The outlet of a mobile grain conveyor has to point straight down into a vessel, although the pipe that feeds it comes at a slant.

- Feeding pipe: stainless, 114.3 x 3 mm, leaning 35° from plumb. Its end is cut at 17.5° to its own cross-section, and the centre of that cut is 1,966 mm above the floor.
- Below, the user clamps a sleeve for 114.3 mm pipe, which needs 50 mm of plain length all round.
- The mouth must stay at least 1.7 m above the floor to clear the vessel's rim.
- The conveyor's screw turns just above the feeding pipe. Its lowest edge over the outlet is 1,963 mm above the floor, and no hand may reach it from the mouth.
- Malt and powder fall through freely; no step inside.
- Food contact, washed at 70 °C.
- Yearly need: 120.

The sleeve asks for 114.3 mm pipe and so does the joint above, so the part is one sawn length of 114.3 x 3 pipe in 304 stainless, with a grid welded into its mouth.

Its upper end is mitred at 17.5°, half of the 35° turn. Two equal mitres meet in matching ellipses, so the bores line up without a step and the weld runs round one plane. A bought bend would add a second weld.

The length is 140 mm on the axis. The mitre takes 57.15 × tan 17.5° = 18 mm off the short side, which leaves 122 mm there for a sleeve that needs 50 mm. The mouth comes out at 1,826 mm above the floor, 126 mm more than the rim needs. The lower end is cut square and left plain outside, so the sleeve slides on. The outside is polished.

The length and the grid keep hands from the screw. With the sleeve off, a hand would pass the open 108.3 mm bore of an 80 mm spout and meet the screw 1,963 - 1,886 = 77 mm above the mouth, where ISO 13857 asks for 850 mm behind so wide an opening. So a grid of 25 mm squares, with bars 3 mm thick and 6 mm deep, is welded in flush with the mouth. Its top is 1,963 - 1,832 = 131 mm below the screw, where squares of 20 to 30 mm need 120 mm; in an 80 mm spout it would be only 71 mm below.

Four squares and three bars just fill the bore and leave 82% of it open, so malt and powder fall through. Squares of 30 mm would leave gaps of 7 mm at the wall, where grains lodge. The grid is cut in one piece from 6 mm plate in 304, so there are no crevices where its bars cross, and its twelve ends are welded all round.

The model, in CadQuery:

```python
"""Spout. The centre of its mouth is the origin, and z points up to the mitre."""

import math

import cadquery as cq

TUBE_D = 114.3
TUBE_WALL = 3
TUBE_R, BORE = TUBE_D / 2, TUBE_D - 2 * TUBE_WALL
BRANCH_LEAN = 35
SPOUT_L = 140
MESH, MESH_COUNT = 25, 4  # ISO 13857: squares of up to 30, at least 120 from the screw
BAR_T, BAR_H = 3, 6
length = SPOUT_L
mitre = -BRANCH_LEAN / 2

rise = TUBE_D * math.tan(math.radians(mitre))

waste = (
    cq.Workplane("XZ")
    .polyline([
        (-TUBE_D, length - rise),
        (TUBE_D, length + rise),
        (TUBE_D, length + 2 * TUBE_D),
        (-TUBE_D, length + 2 * TUBE_D),
    ])
    .close()
    .extrude(TUBE_D, both=True)
)

stub = (
    cq.Workplane("XY")
    .circle(TUBE_R)
    .circle(BORE / 2)
    .extrude(length + TUBE_D)
    .cut(waste)
)

# The grid keeps hands from the screw. Its bars run into the wall, to fuse with it.
holes = (
    cq.Workplane("XY")
    .rarray(MESH + BAR_T, MESH + BAR_T, MESH_COUNT, MESH_COUNT)
    .rect(MESH, MESH)
    .extrude(BAR_H)
)

grid = (
    cq.Workplane("XY")
    .circle(TUBE_R - TUBE_WALL / 2)
    .extrude(BAR_H)
    .cut(holes)
)

result = stub.union(grid)
```
